Lines and weed must be kept out of the gap between a submarine's turning propeller and its shaft seal, with one guard a year. The guard sits on the flat aft face of the tail cone, which is 151 mm across inside a rounded edge that widens to 166 mm; from that face the propeller's boss, 120 mm across, ends 10 mm aft, and a seal 74 mm across turns with the shaft inside. Behind the 4 mm cone wall, three M5 threads wait on a 106 mm circle. The propeller turns both ways at up to 360 rpm in sea water, and a line caught on its boss can pull with 5.8 kN.

A ring with a lip does this: the lip reaches back over the last 14 mm of the boss, so a line has no straight way in. It runs 1.5 mm clear of the boss all round, and the web stands 3 mm clear of the boss's end.

One ring is quickest turned from 6061 bar, in two chuckings. Outside, it flares from 128 to 158 mm and so leads the water from the boss to the cone. The 88 mm bore leaves 7 mm round the turning seal.

The web is 7 mm thick. It takes the countersunk M5 heads wholly inside the lip, away from the boss. The same three screws pass through the cone and clamp its end. If the full pull came on them sideways, each would carry 1.9 kN, about 137 MPa on its thread. The lip is only 2.5 mm thick at its edge and may dent under a hard-wound rope; then the guard is replaced.

CAD program (CadQuery, mm):

```python
"""Rope guard. z runs forward along the shaft; the cone's flat aft face lies at z = 172."""

import cadquery as cq

X_STERN, R_STERN = 172, 81
BOSS_R = 60
TUBE_BOLT_R = 53
GUARD_X = (148, 165)
CLEARANCE = 5.5  # M5
SUNK_HEAD = 11.2  # ISO 10642

CONE_HOLE_R = 44
GUARD_ANGLE = 30
CHAMFER = 0.5  # lead-in on the outside corners

# turned profile, anticlockwise in (r, z)
ROPE_GUARD = [
    (BOSS_R + 1.5, GUARD_X[0] + CHAMFER),
    (BOSS_R + 1.5 + CHAMFER, GUARD_X[0]),
    (BOSS_R + 4, GUARD_X[0]),
    (R_STERN - 2, X_STERN - 3),
    (R_STERN - 2, X_STERN - CHAMFER),
    (R_STERN - 2 - CHAMFER, X_STERN),
    (CONE_HOLE_R + CHAMFER, X_STERN),
    (CONE_HOLE_R, X_STERN - CHAMFER),
    (CONE_HOLE_R, GUARD_X[1] + CHAMFER),
    (CONE_HOLE_R + CHAMFER, GUARD_X[1]),
    (BOSS_R + 1.5, GUARD_X[1]),
]

guard = cq.Workplane("XZ").polyline(ROPE_GUARD).close().revolve(360, (0, 0), (0, 1))

# the screws enter from the forward side of the flange; local y points along -y here
screw_face = cq.Workplane(cq.Plane((0, 0, GUARD_X[1]), (1, 0, 0), (0, 0, -1)))
result = (
    guard.copyWorkplane(screw_face)
    .polarArray(TUBE_BOLT_R, -GUARD_ANGLE, 360, 3)
    .cskHole(CLEARANCE, SUNK_HEAD, 90)
)
```
